A robot's link from shoulder to elbow, with the elbow's drive inside. Datum: x from the shoulder axis along the arm, z along that axis.

- Shoulder reducer: output 76 mm across, face at z 3, eight M10 on 55, the first at 22.5°.
- Elbow reducer at x 556: 107 mm across, flange face at z 42, pilot 67 beyond it, eight M5 on 96.
- Motor: 60 mm square from x 89 to 184, axis at z 60; behind that its encoder, 42 mm across, reaches to x 63. Its gear box, 77 × 68 mm, stands at z 29, with M6 screws at (215, 27) and (255, 27), and shifts 4 mm to tension a belt.
- Belt: z 87 to 96, from x 231 to the elbow.
- Eight cables enter through the shoulder's centre.
- Elbow stop post: 24 mm across, at x 488, under the arm, held by an M10 screw from inside.
- Elbow guard: stands at z 54, with three M3 screws on 76 round the elbow, at -30°, 30° and 90°.
- Lid: lies on the rim at z 99, with fourteen M4 screws.
- Zero pin: 6 mm, comes from the pedestal into the arm's underside at x -76.
- Stop pads meet the sides 61 mm from the centre line.
- Tail: at most 87 mm behind the shoulder, to swing past the stop pads.
- Load: 250 N, 980 mm from the shoulder.
- 100 a year; every gram loads the shoulder.

Milled from solid, this link would need a block of 710 × 122 × 98 mm, about 23 kg. I cast it in sand instead, in A356, as a tub with 4.5 mm walls and 1° of draft, open on the side where motor and belt go in.

The stop pads fix the width at 122 mm. The motor needs depth, so the lower half is 76 mm deep. Past a ramp between x 274 and 342 only belt and cables remain, and 60 mm is enough. That also leaves room underneath for the elbow reducer and the stop post.

Where the thin half begins, 638 mm from the load, the moment is 160 N m. The floor alone, 4.5 × 110² / 6 = 9,075 mm³, sees 18 MPa.

Round the shoulder the floor is about twice as thick, and a hub reaches down to the reducer. A 22 mm bore lets the cables through. The gear box's screws pass through slots, so the belt is tensioned from outside.

The part in CadQuery (millimetres):

```python
"""Upper arm."""

import math
import cadquery as cq

UPPER_ARM = 556
DRAFT = 1
STOCK = 2  # on the machined faces of castings
EDGE = 2.5  # outside radius of castings
ROOT = 3  # inside radius of castings
PAD, PAD_SLOPE = 5, 40  # pads on a casting's floor
LEAD_IN = 0.5
ZERO_PIN = 6  # the shoulder is at zero when this pin, standing in the pedestal's hole, slides into the arm's
METRIC = {2: (0.4, 2.4, 4.4), 2.5: (0.45, 2.9, 5), 3: (0.5, 3.4, 6), 4: (0.7, 4.5, 7.5), 5: (0.8, 5.5, 9), 6: (1, 6.6, 11), 8: (1.25, 9, 14), 10: (1.5, 11, 17)}
WASHER = {4: (4.3, 9, 0.8), 5: (5.3, 10, 1), 6: (6.4, 12, 1.6)}


def ring_of(pitch_d, count, start=0, centre=(0, 0)):
    turns = [math.radians(start + 360 * k / count) for k in range(count)]
    return [(centre[0] + pitch_d / 2 * math.cos(t), centre[1] + pitch_d / 2 * math.sin(t)) for t in turns]


def level(z, x=0):
    return cq.Workplane("XY", origin=(x, 0, z))


SERVO_SHAFT_LENGTH = 30


class Reducer:
    """A hollow strain wave unit with its crossed roller bearing; z runs from the output face toward the input."""

    def __init__(self, output, output_circle, outside, flange, bolts, bolt_circle, pilot):
        self.output = output
        self.output_circle = output_circle
        self.outside = outside
        self.flange = flange
        self.bolts = bolts
        self.bolt_circle = bolt_circle
        self.pilot = pilot


SIZE_32 = Reducer(76, 55, 138, (31, 45), 12, 125, 90)
SIZE_25 = Reducer(58, 42, 107, (26, 36), 8, 96, 67)
OUTPUT_PILOT = 1.5


def output_spots(unit, centre=(0, 0)):
    return ring_of(unit.output_circle, 8, 22.5, centre)


def housing_spots(unit, centre=(0, 0)):
    return ring_of(unit.bolt_circle, unit.bolts, 180 / unit.bolts, centre)


ELBOW_PINION_FIXED_AT = 17  # measured from the apex; the motor's shaft and key end in its hub, behind the teeth
SMALL_TEETH = 24
LARGE_TEETH = 36
ELBOW_BELT = 800


def centres(belt):
    """Centre distance at which an HTD 5M belt of that length is taut on the small and the large pulley."""
    free = belt - 5 * (SMALL_TEETH + LARGE_TEETH) / 2
    step = 5 * (LARGE_TEETH - SMALL_TEETH) / math.pi
    return round((free + math.sqrt(free**2 - 2 * step**2)) / 4, 1)


CABLE_BORE = 22
SLOT_TRAVEL = 4  # to tension a belt
SCREW_INSET, BOSS_R, BOSS_LENGTH = 6.5, 4.5, 15  # a boss on a thin wall ends just past its thread; one over a thick floor runs down to that, and is fed from it
SHOULDER_SEAT = -42
SHOULDER_Y = SHOULDER_SEAT + SIZE_32.flange[1]
SHOULDER_ZERO_R = 76
ARM_R, ARM_TAIL, ARM_HEAD = 61, 24, 8
ARM_FACE, ARM_THIN_FACE, ARM_RIM = 23, 39, 99
RAMP = (274, 342)
ARM_WALL = 4.5
SHOULDER_HUB, SHOULDER_SCREW_SEAT = 84, 30
HUB_SLAB = 70  # the floor is twice as thick from wall to wall, and so far up the arm
ARM_LID_SPOTS = [(x, side * (ARM_R - SCREW_INSET)) for x in range(-ARM_TAIL, 510, 106) for side in (-1, 1)] + [(-ARM_TAIL - ARM_R + SCREW_INSET, 0), (UPPER_ARM + ARM_HEAD + ARM_R - SCREW_INSET, 0)]
ARM_SHORT_BOSSES = [(x, y) for x, y in ARM_LID_SPOTS if HUB_SLAB < x < UPPER_ARM]
ELBOW_AT = (UPPER_ARM, 0)
ELBOW_SEAT, ELBOW_SCREW_SEAT = 42, 54
ELBOW_POCKET = SIZE_25.outside + 1
POST_R, POST_D, POST_SEAT, POST_BOSS = 68, 24, ARM_THIN_FACE + STOCK, 34
POST_AT = (UPPER_ARM - POST_R, 0)
GUARD_SPOTS = ring_of(76, 6, -30, ELBOW_AT)[:3]
MITRE_X, MITRE_Z = UPPER_ARM - centres(ELBOW_BELT), 60
BOX_MOTOR = -ELBOW_PINION_FIXED_AT - SERVO_SHAFT_LENGTH
BOX_END = 30
BOX_FLOOR = -31
BOX_SPOTS = [(-16, 27), (24, 27)]
BOX_PAD = (85, 78)
BOX_PAD_X = MITRE_X + (BOX_MOTOR + BOX_END) / 2
BOX_SLOT_SEAT = ARM_FACE + 1.5


def discs(d, bottom, top, spots=((0, 0),)):
    return level(bottom).pushPoints(list(spots)).circle(d / 2).extrude(top - bottom)


def tapped(size, spots, z, depth):
    """Blind threads with their core holes, sunk from z."""
    pitch = METRIC[size][0]
    return discs(size, z - depth, z, spots).union(discs(size - pitch, z - depth - 2 * pitch, z, spots))


def bore(x, z, d, depth):
    """A flat-bottomed bore, sunk upward into the face at z, with its lead-in."""
    return (
        cq.Workplane("XZ", origin=(x, 0, z))
        .polyline([(0, 0), (d / 2 + LEAD_IN, 0), (d / 2, LEAD_IN), (d / 2, depth), (0, depth)])
        .close()
        .revolve(360, (0, 0, 0), (0, 1, 0))
    )


def arm_form(inset, radius):
    """The tub, drawn from the parting at its rim; a ramp leads from its thick half to its thin one."""
    parting = ARM_RIM + STOCK
    height = parting - ARM_FACE - inset
    travel = UPPER_ARM + ARM_TAIL + ARM_HEAD
    rim_d = 2 * (ARM_R - inset)
    floor_d = rim_d - 2 * height * math.tan(math.radians(DRAFT))
    ramp = (
        cq.Workplane("XZ")
        .polyline([(RAMP[0], ARM_FACE + inset), (RAMP[1], ARM_THIN_FACE + inset), (2 * UPPER_ARM, ARM_THIN_FACE + inset), (2 * UPPER_ARM, 0), (RAMP[0], 0)])
        .close()
        .extrude(2 * ARM_R, both=True)
    )
    form = (
        level(parting, (UPPER_ARM + ARM_HEAD - ARM_TAIL) / 2)
        .slot2D(travel + rim_d, rim_d)
        .workplane(offset=-height)
        .slot2D(travel + floor_d, floor_d)
        .loft(ruled=True)
        .cut(ramp)
    )

    def around_floor(edge):
        box = edge.BoundingBox()
        return box.zmax < ARM_THIN_FACE + inset + 1 and box.xlen > 1

    return form.edges().filter(around_floor).fillet(radius)


def cast_hub(d, root, end):
    """A drafted hub that hangs from z = root down to end, with the radius at its root."""
    lean = (root - end) * math.tan(math.radians(2 * DRAFT))
    section = (
        cq.Sketch()
        .polygon([(0, end), (d / 2, end), (d / 2 + lean, root), (d / 2 + lean + 2 * ROOT, root), (d / 2 + lean + 2 * ROOT, root + 1), (0, root + 1), (0, end)])
        .vertices(cq.selectors.NearestToPointSelector((d / 2 + lean, root, 0)))
        .fillet(ROOT)
        .reset()
    )
    return cq.Workplane("XZ").placeSketch(section).revolve(360, (0, 0, 0), (0, 1, 0))


def box_pad(grow=0):
    return cq.Sketch().rect(BOX_PAD[0] + 2 * grow, BOX_PAD[1] + 2 * grow).vertices().fillet(5 + grow).reset()


def arm_room():
    """What the core keeps free"""
    spread = PAD * math.tan(math.radians(PAD_SLOPE))

    # lid screw bosses, each drawn out toward its wall
    boss = (4 * BOSS_R, 2 * BOSS_R)
    short = [(x, y + math.copysign(BOSS_R, y)) for x, y in ARM_SHORT_BOSSES]
    long = [(x, y + math.copysign(BOSS_R, y)) for x, y in ARM_LID_SPOTS if y and (x, y) not in ARM_SHORT_BOSSES]
    ends = [(x + math.copysign(BOSS_R, x), 0) for x, y in ARM_LID_SPOTS if not y]

    slab_z = SHOULDER_SCREW_SEAT + STOCK
    slab = (
        cq.Workplane("XZ")
        .polyline([(-2 * ARM_R, slab_z), (HUB_SLAB, slab_z), (HUB_SLAB + spread, slab_z - PAD), (-2 * ARM_R, slab_z - PAD)])
        .close()
        .extrude(2 * ARM_R, both=True)
    )
    pad = (
        level(MITRE_Z + BOX_FLOOR + STOCK, BOX_PAD_X)
        .placeSketch(box_pad(), box_pad(spread).moved(cq.Location((0, 0, -PAD))))
        .loft(ruled=True)
    )
    return (
        arm_form(ARM_WALL, ROOT)
        .cut(level(ARM_RIM - BOSS_LENGTH).pushPoints(short).slot2D(*boss, 90).extrude(BOSS_LENGTH + STOCK))
        .cut(level(ARM_FACE).pushPoints(long).slot2D(*boss, 90).extrude(ARM_RIM))
        .cut(level(ARM_FACE).pushPoints(ends).slot2D(*boss).extrude(ARM_RIM))
        .cut(slab)
        .cut(pad)
        .cut(level(0, UPPER_ARM + ARM_HEAD).slot2D(2 * ARM_HEAD + 2 * ARM_R, 2 * ARM_R).extrude(ELBOW_SCREW_SEAT + STOCK))
        .cut(discs(POST_BOSS, 0, ELBOW_SCREW_SEAT + STOCK, [POST_AT]))
        .union(discs(SIZE_25.pilot - 2 * STOCK - 1, ARM_THIN_FACE, ARM_RIM, [ELBOW_AT]))
    )


def box_slots(width, top):
    return level(0).pushPoints([(MITRE_X + x, y) for x, y in BOX_SPOTS]).slot2D(SLOT_TRAVEL + width, width).extrude(top)


hub_face = SHOULDER_Y - OUTPUT_PILOT
arm = (
    arm_form(0, EDGE)
    .union(cast_hub(SHOULDER_HUB - 1, ARM_FACE, hub_face - STOCK))
    .cut(arm_room())
    .intersect(level(hub_face, UPPER_ARM / 2).rect(2 * UPPER_ARM, 4 * ARM_R).extrude(ARM_RIM - hub_face))
)

# shoulder
arm = (
    arm.cut(bore(0, hub_face, SIZE_32.output, OUTPUT_PILOT))
    .cut(discs(SIZE_32.output + 4, SHOULDER_SCREW_SEAT, SHOULDER_SCREW_SEAT + 2 * STOCK))
    .cut(discs(CABLE_BORE, 0, SHOULDER_SCREW_SEAT))
    .cut(discs(METRIC[10][1], SHOULDER_Y, SHOULDER_SCREW_SEAT, output_spots(SIZE_32)))
    .cut(discs(ZERO_PIN, ARM_FACE, ARM_FACE + 6, [(-SHOULDER_ZERO_R, 0)]))
)

# mitre box
arm = (
    arm.cut(level(MITRE_Z + BOX_FLOOR, BOX_PAD_X).placeSketch(box_pad(4)).extrude(2 * STOCK))
    .cut(box_slots(METRIC[6][1], MITRE_Z))
    .cut(box_slots(WASHER[6][1] + 1, BOX_SLOT_SEAT))
)

# elbow
arm = (
    arm.cut(discs(ELBOW_POCKET, 0, ELBOW_SEAT, [ELBOW_AT]))
    .cut(bore(UPPER_ARM, ELBOW_SEAT, SIZE_25.pilot, ELBOW_SCREW_SEAT - ELBOW_SEAT))
    .cut(discs(SIZE_25.outside, ELBOW_SCREW_SEAT, ELBOW_SCREW_SEAT + 2 * STOCK, [ELBOW_AT]))
    .cut(discs(METRIC[5][1], ELBOW_SEAT, ELBOW_SCREW_SEAT, housing_spots(SIZE_25, ELBOW_AT)))
    .cut(tapped(3, GUARD_SPOTS, ELBOW_SCREW_SEAT, 8.5))
)

# post
arm = (
    arm.cut(discs(POST_D, 0, POST_SEAT, [POST_AT]))
    .cut(discs(POST_D, ELBOW_SCREW_SEAT, ELBOW_SCREW_SEAT + 2 * STOCK, [POST_AT]))
    .cut(discs(METRIC[10][1], POST_SEAT, ELBOW_SCREW_SEAT, [POST_AT]))
)

# lid
arm = arm.cut(tapped(4, ARM_LID_SPOTS, ARM_RIM, 10))

result = arm
```
